- Foot of the microscope stand on a wafer probe station: joins the stand's column to the deck. 60 a year.
- Origin: the middle of the column's foot, on the deck; y to the rear.
- The deck ends at y 9.5, but the column reaches from y -30.5 to 30.5. It is 48 wide, with M5 threads 13 deep at x ±12, y ±23.5.
- Four M6 bolts come up through the deck at x ±41, y -64.5 and -4.5, and stand 9 mm proud.
- Two sliding legs, x 20 to 30 on each side and y ±24.5, come down on the bed as their lower stop.
- Load: microscope head and focus mount, estimated at 2.5 kg, their centre up to 285 mm ahead of the column's middle: 24.5 N × 0.285 m = 7 N m forward.
- Keep clear of an earth screw at x -80, y -9.5 and posts from x ±115 outward.

The column stands partly beyond the deck's rear edge, so the bed has to carry it there. It is a flat plate, 96 × 106, milled from 6061 ground plate and anodised.

It runs from y -73.5, ahead of the front bolts, to 32.5, just behind the column. The width takes the legs, with the deck bolts outside them.

It is 10 thick and tapped right through for the M6 bolts, so their 9 mm are all in thread. The column's M5 screws come from below, with heads sunk 5.5 deep. Two of them lie over the deck, and proud heads would keep the bed from lying flat.

Strength isn't the limit. The load tips the column about its front edge and pulls on the rear screws with 24.5 × 254.5 / 54 = 115 N. They lie 28 behind the nearest deck bolts, so the plate bends there with 115 × 28 / 1400 = 2.3 MPa.

The part in build123d (millimetres):

```python
"""Stand bed. y from its front edge."""

from build123d import *

UP = (0, 0, 1)
DOWN = (0, 0, -1)
RIGHT = (1, 0, 0)
SIDES = (1, -1)  # right, then left
CLEARANCE = {2: 2.4, 2.5: 2.9, 3: 3.4, 4: 4.5, 5: 5.5, 6: 6.6}
COUNTERBORE = {2: 4.2, 2.5: 5, 3: 6, 4: 8, 5: 10}
SINK = {4: 5, 5: 5.5}  # the counterbore's usual depth
CORNER_R = 4
BED_W, BED_FRONT, BED_BACK, BED_T, BED_BOLT_X, BED_BOLTS = 96, 151, 257, 10, 41, (160, 220)
LEG_FRONT = 200
LEG_BACK = 249
LEG_Y = (LEG_FRONT + LEG_BACK) / 2
COLUMN_BOLTS = (12, 23.5)


def facing(way, *points):
    """A place at each point, its z along way; on upright faces its y points up."""
    x_dir = RIGHT if way in (UP, DOWN) else Vector(UP).cross(Vector(way))
    return [Plane(point, x_dir, way).location for point in points]


def square(x, y, z=0):
    """Four points, counter-clockwise from the rear right."""
    return [(x, y, z), (-x, y, z), (-x, -y, z), (x, -y, z)]


def within(frames, places):
    """Each of the places in each of the frames."""
    return [frame * place for frame in frames for place in places]


def rod(d, z0, z1, mode=Mode.ADD):
    with Locations((0, 0, (z0 + z1) / 2)):
        Cylinder(d / 2, z1 - z0, mode=mode)


def drilled(d, depth, places):
    with Locations(*places):
        rod(d, -depth, 0, Mode.SUBTRACT)


def counterbored(m, depth, sink, places):
    drilled(CLEARANCE[m], depth, places)
    drilled(COUNTERBORE[m], sink, places)


BED_PILLARS = [(side * BED_BOLT_X, y) for side in SIDES for y in BED_BOLTS]


def column_bolts(z):
    return facing(DOWN, *square(*COLUMN_BOLTS, z))


with BuildPart() as bed:
    with BuildSketch():
        RectangleRounded(BED_W, BED_BACK - BED_FRONT, CORNER_R, align=(Align.CENTER, Align.MIN))
    extrude(amount=BED_T)
    with Locations((0, -BED_FRONT)):
        drilled(6, BED_T, [Pos(x, y, BED_T) for x, y in BED_PILLARS])
        counterbored(5, BED_T, SINK[5], within([Pos(0, LEG_Y)], column_bolts(0)))

result = bed.part
```
